One pinion in a door latch drives two racks in opposite directions. A quarter turn of the handle must move each by 22 mm.

It sits on a spindle with a 7.85 mm square, whose corners are turned to 10.5 mm. The racks run on either side of the axis, in a channel 3.6 mm deep, and are 3 mm thick. Measured from the axis, their tips are at 12.4 mm and their roots at 16.0 mm. Tooth pitch is 6.283 mm, with 20° flanks; at 14 mm from the axis a tooth space is 3.29 mm wide. With the handle shut, the spindle's square stands parallel to the racks, and each rack has a tooth space centred opposite the axis.

The handle may be pushed with 150 N, 125 mm from the axis, against the stops, which act on the racks. That is 19 N·m on the pinion. It turns a few times a year, by hand, in outdoor air behind a seal. It must not bind if dusty or coated. Yearly quantity 2,000.

Travel fixes the size: 22 mm in a quarter turn needs a pitch radius of 14 mm, which at the racks' module of 2 is 14 teeth. With full-height teeth a rack would undercut a pinion of fewer than 17. Stub teeth, 1.6 mm above the pitch circle, bring that limit to 13.7, so 14 work.

For rare, slow turns a laser-cut edge is good enough. The pinion is 3 mm S355, tumbled and zinc plated. The teeth are 2.99 mm thick at the pitch circle, which gives 0.3 mm of backlash for coating and dust. Tips and roots clear the racks by 0.4 mm. The bore is 8 mm square, 0.15 mm over the spindle.

Each rack takes 19 N·m / (2 × 14 mm) = 680 N. One tooth alone, loaded 2.5 mm above its 2.9 mm root, sees some 400 MPa. S355 yields there at the surface, but bends through only at 530; S235 would at 350.

CAD program (FreeCAD, mm):

```python
"""Pinion."""

from math import acos, cos, pi, radians, sin, tan

import FreeCAD as App
import Part
from FreeCAD import Vector

HEAVY = 3
SQUARE = 8
MODULE, TEETH, ADDENDUM, BACKLASH, PRESSURE = 2, 14, 1.6, 0.3, radians(20)  # stub teeth
PITCH_R = MODULE * TEETH / 2

base = PITCH_R * cos(PRESSURE)


def flank(r, side):
    roll = acos(min(1, base / r))
    angle = (pi * MODULE - BACKLASH) / (4 * PITCH_R) + tan(PRESSURE) - PRESSURE - tan(roll) + roll
    return Vector(r * cos(angle), side * r * sin(angle), 0)


right = [flank(r, -1) for r in (base, PITCH_R, PITCH_R + ADDENDUM)]
left = [flank(r, 1) for r in (PITCH_R + ADDENDUM, PITCH_R, base)]
outline = Part.Wire([
    Part.LineSegment(Vector(0, 0, 0), right[0]).toShape(),
    Part.Arc(*right).toShape(),
    Part.LineSegment(right[-1], left[0]).toShape(),
    Part.Arc(*left).toShape(),
    Part.LineSegment(left[-1], Vector(0, 0, 0)).toShape(),
])
tooth = Part.Face(outline).extrude(Vector(0, 0, -HEAVY))

pinion = Part.makeCylinder(PITCH_R - MODULE, HEAVY, Vector(0, 0, -HEAVY))
for i in range(TEETH):
    pinion = pinion.fuse(tooth.rotated(Vector(0, 0, 0), Vector(0, 0, 1), i * 360 / TEETH))
pinion = pinion.cut(Part.makeBox(SQUARE, SQUARE, HEAVY, Vector(-SQUARE / 2, -SQUARE / 2, -HEAVY)))

result = pinion.removeSplitter()
Part.show(result)
```
